Between a robot joint's output and the next link, this body must carry the load and strain measurably under torque. Datum: its seat on the output hub; heights toward the link.

- Hub: recess Ø39, rim at 1.5. Eight M4 threads on Ø30 from 22.5°, a Ø2 dowel on Ø34.4 at 45°.
- Link: seat at 10, recess Ø80, 2 deep. Eight M3 threads on Ø70 from 22.5°, a Ø2 dowel on Ø70 at 45°. Open inside Ø58.
- It goes on the link first, then to the hub through that opening.
- A fixed cover ends at 1, with bolt heads outside Ø83.
- Cables pass a lining, Ø10.45 inside and Ø10.95 outside, that ends at 7. A rubber grip needs a cone, Ø13 to Ø11.5, 3 deep; its board has two M2.5 screws on Ø22.
- Loads: 107 N m torque. In the base joint, the shoulder's torque tips this sensor: at least 107 N m tilt.
- 4,500 a year.

I make hub and rim one piece, joined by four spokes with straight flanks for strain gauges. Screwed joints inside would slip and spoil the reading. The body is turned from 7075 bar, for its high elastic limit; windows and holes are milled.

Each spoke is 10 wide, 8 thick and 10.5 long, pierced by a Ø5 hole. Torque of 107 N m puts 107 / (4 x 0.025) = 1,070 N on each. The two bands beside the hole, 2.5 x 8 mm, see 27 MPa of shear, and their bending adds to it, so the strain gathers there. Against tilt the full 8 mm counts: 107 N m on two opposite spokes is 2,140 N each, about 105 MPa at their roots, under a quarter of the bar's elastic limit. Window corners have 3.5 mm radii.

A boss 2 mm high centres in the hub's recess and holds the rim clear of the fixed cover by 1 mm. Rim screws sink into counterbores from behind; hub screws enter from the link's side. The 11.5 bore opens into the grip's cone.

CAD program (FreeCAD, mm):

```python
"""Large torque sensor. Its seat on the output hub is at z = 21, and z runs toward the link."""

import FreeCAD as App
import Part
from FreeCAD import Vector
from math import cos, radians, sin

SENSOR_BOARD_CIRCLE = 22

lid = 22
sensor = (80, 61, 39, 8)  # outside, rim bore, hub, thickness
spoke = (10, 5)
hub_screw = (4, 18, 30, 8)  # thread, length, circle, count
rim_screw = (3, 10, 70, 8)
tube = 12

hub_top = lid + 0.5
boss = hub_top - 1.5  # where the sensor seats on the hub
face = hub_top + 0.5 + sensor[3]  # where the next link seats on the sensor
back = face - sensor[3]

FIT = 0.03
SLIDE = 0.07
GRIP_CONE = (13, 11.5, 3)
SENSOR_DOWEL = (2, 6)
CLEARANCE = {3: 3.4, 4: 4.5}
HEAD = {3: 5.5, 4: 7}


def circle_of(diameter, count, start=0.0):
    return [(diameter / 2 * cos(a), diameter / 2 * sin(a)) for a in (radians(start + 360 * k / count) for k in range(count))]


def pattern(screw):
    return circle_of(screw[2], screw[3], 180 / screw[3])


def bores(d, spots, z, height):
    """Cylinders that stand on height z."""
    return [Part.makeCylinder(d / 2, height, Vector(x, y, z)) for x, y in spots]


def torque_sensor():
    """Hub and rim, joined by four pierced spokes that carry the strain gauges. The cone in its mouth closes the cable grip."""
    outside, hub, rim = (sensor[0] - SLIDE) / 2, (sensor[2] - FIT) / 2, rim_screw[0]
    bore, (mouth, throat, deep) = tube / 2 - 0.25, GRIP_CONE
    profile = [
        (bore + 0.4, boss), (bore, boss + 0.4),
        (throat / 2, face - deep), (mouth / 2, face),
        (outside - 0.4, face), (outside, face - 0.4),
        (outside, back + 0.3), (outside - 0.3, back),
        (hub, back), (hub, boss + 0.4), (hub - 0.4, boss),
    ]
    points = [Vector(r, 0, z) for r, z in profile]
    body = Part.Face(Part.makePolygon(points + points[:1])).revolve(Vector(0, 0, 0), Vector(0, 0, 1), 360)

    holes = bores(CLEARANCE[hub_screw[0]], pattern(hub_screw), boss, face - boss)
    holes += bores(CLEARANCE[rim], pattern(rim_screw), back, sensor[3])
    holes += bores(spoke[1], circle_of((sensor[1] + sensor[2]) / 2, 4), back, sensor[3])
    holes += bores(2.5, circle_of(SENSOR_BOARD_CIRCLE, 2), boss, face - boss)
    holes += bores(HEAD[rim] + 0.5, pattern(rim_screw), back, rim + 0.2)
    holes += bores(SENSOR_DOWEL[0], circle_of(sensor[2] - 4.6, 1, 360 / hub_screw[3]), boss, face - boss)
    holes += bores(SENSOR_DOWEL[0], circle_of(rim_screw[2], 1, 360 / rim_screw[3]), back, sensor[3])
    for hole in holes:
        body = body.cut(hole)
    return body


WINDOW_CORNER = 3.5


def sensor_windows():
    base = Vector(0, 0, back)
    ring = Part.makeCylinder(sensor[1] / 2, sensor[3], base).cut(Part.makeCylinder(sensor[2] / 2 + 0.5, sensor[3], base))
    quadrant = Part.makeBox(sensor[0] / 2, sensor[0] / 2, sensor[3], Vector(spoke[0] / 2, spoke[0] / 2, back))
    window = ring.common(quadrant).Solids[0]
    corners = [e for e in window.Edges if e.BoundBox.ZLength > sensor[3] / 2]
    window = window.makeFillet(WINDOW_CORNER, corners)
    return [window.rotated(Vector(0, 0, 0), Vector(0, 0, 1), 90 * k) for k in range(4)]


result = torque_sensor()
for window in sensor_windows():
    result = result.cut(window)

Part.show(result)
```
